- Job: house and guide the toothed rack that slews a crane's column, and take the thrust of the cylinder that pushes it.
- Datum: slewing axis, and the pinion's mid-height. The rack runs parallel to y, on the +x side.
- Pinion: tip radius 90 mm, 40 mm high. It is lowered in from above.
- Rack: 40 wide, 50 high, 251 long, teeth from x = 80. In mid-position it spans y −110 to 141, and it moves 101 mm each way.
- Behind the rack: guide and shim, 10 mm together, held by M4 screws from outside at y ±70.
- A plate welded to the front end carries the cylinder. A cap closes the rear end.
- Thrust up to 21.4 kN. The teeth push the rack outward with 7.8 kN.
- Grease arrives from below at x = 90, y = 20.
- 100 a year.

The rack needs a straight, closed channel, and a square tube is one already. Rack, guide and shim take 50 mm of width and the rack is 50 mm high, so a 60 × 60 × 4 tube with its 52 mm bore fits both. I saw it from S355. The rack with its travel sweeps 453 mm, and the tube is 466 mm long.

The pinion has to reach in. Where it enters the tube's side it is 102 mm wide, so the window is 120 mm long. Because the pinion comes down from above, the window takes the top wall too, as far as x = 94, which is 4 mm beyond the teeth. Its lower edge lies 4 mm under the pinion.

About 600 mm² of wall is left there, so even the whole thrust would make only some 36 MPa of direct stress. The outer wall stays whole behind the guide, apart from two 4.5 mm screw holes. A third such hole in the floor lets the grease in.

The part in build123d (millimetres):

```python
"""Rack tube.

z is measured from the ground: the pinion's mid-height is z = 262. The tube stands on the slew housing's floor (DRUM_Z), and the housing's lid lies on top (LID_Z).
"""

import math
from build123d import *

CLEAR = {3: 3.4, 4: 4.5, 5: 5.5, 6: 6.6, 8: 9, 10: 11, 12: 13.5, 16: 17.5}  # ISO 273, medium
LEFT = (-1, 0, 0)
UP = (0, 0, 1)
DRUM_Z = 232
LID_Z = 292
RACK_TUBE, RACK_TUBE_WALL, RACK_TUBE_X, RACK_TUBE_Y = 60, 4, 104, (-216, 250)
RACK_TUBE_Z = DRUM_Z + RACK_TUBE / 2
RACK_WINDOW = (94, 60, 238, 10)  # in the tube: to x, half length, down to z, corner radius
GUIDE_SCREW_YS = (-70, 70)
RACK_GREASE = (90, 20)


def outline(*corners, mode=Mode.ADD):
    """A face through corners (u, v), or (u, v, radius) where one is rounded."""
    points, runs = [Vector(*c[:2]) for c in corners], []
    for k, corner in enumerate(corners):
        p, radius = points[k], corner[2] if len(corner) > 2 else 0
        a, b = (points[k - 1] - p).normalized(), (points[(k + 1) % len(points)] - p).normalized()
        half = math.radians(a.get_angle(b)) / 2
        leg = radius / math.tan(half)
        runs.append((p + a * leg, p + (a + b).normalized() * (radius / math.sin(half) - radius), p + b * leg) if radius else (p,))
    edges = [Edge.make_three_point_arc(*run) for run in runs if len(run) > 1]
    edges += [Edge.make_line(one[-1], two[0]) for one, two in zip(runs, runs[1:] + runs[:1]) if (one[-1] - two[0]).length > 1e-6]
    add(Face(Wire(edges)), mode=mode)


def window(u0, u1, v0, v1, radius=0, mode=Mode.SUBTRACT):
    outline((u0, v0, radius), (u1, v0, radius), (u1, v1, radius), (u0, v1, radius), mode=mode)


def panel(u0, u1, v0, v1, radius=0):
    window(u0, u1, v0, v1, radius, Mode.ADD)


def box_section(width, height, wall, radius):
    RectangleRounded(width, height, radius)
    RectangleRounded(width - 2 * wall, height - 2 * wall, radius - wall, mode=Mode.SUBTRACT)


def rod(diameter, start, way, length, mode=Mode.ADD):
    with Locations(toward(start, way)):
        Cylinder(diameter / 2, length, align=(Align.CENTER, Align.CENTER, Align.MIN), mode=mode)


def bore(diameter, start, way, length):
    rod(diameter, start, way, length, Mode.SUBTRACT)


def toward(point, way):
    """A place at the point, with its z that way: a bore runs along it."""
    return Plane(point, x_dir=(0, 1, 0) if abs(way[0]) > 0.9 else Vector(0, 1, 0).cross(Vector(way)) if way[0] and way[2] else (1, 0, 0) if not way[0] else (0, 0, 1), z_dir=way).location


to_x, half, floor, radius = RACK_WINDOW
with BuildPart() as tube:
    with BuildSketch(Plane.XZ.offset(-RACK_TUBE_Y[1])):
        with Locations((RACK_TUBE_X, RACK_TUBE_Z)):
            box_section(RACK_TUBE, RACK_TUBE, RACK_TUBE_WALL, 6)
    extrude(amount=RACK_TUBE_Y[1] - RACK_TUBE_Y[0])
    with BuildSketch(Plane.YZ):
        panel(-half, half, floor, LID_Z + 2 * radius, radius)
    extrude(amount=to_x, mode=Mode.SUBTRACT)
    for y in GUIDE_SCREW_YS:
        bore(CLEAR[4], (RACK_TUBE_X + RACK_TUBE / 2, y, RACK_TUBE_Z), LEFT, RACK_TUBE_WALL)
    bore(CLEAR[4], (*RACK_GREASE, DRUM_Z), UP, RACK_TUBE_WALL)

result = tube.part
```
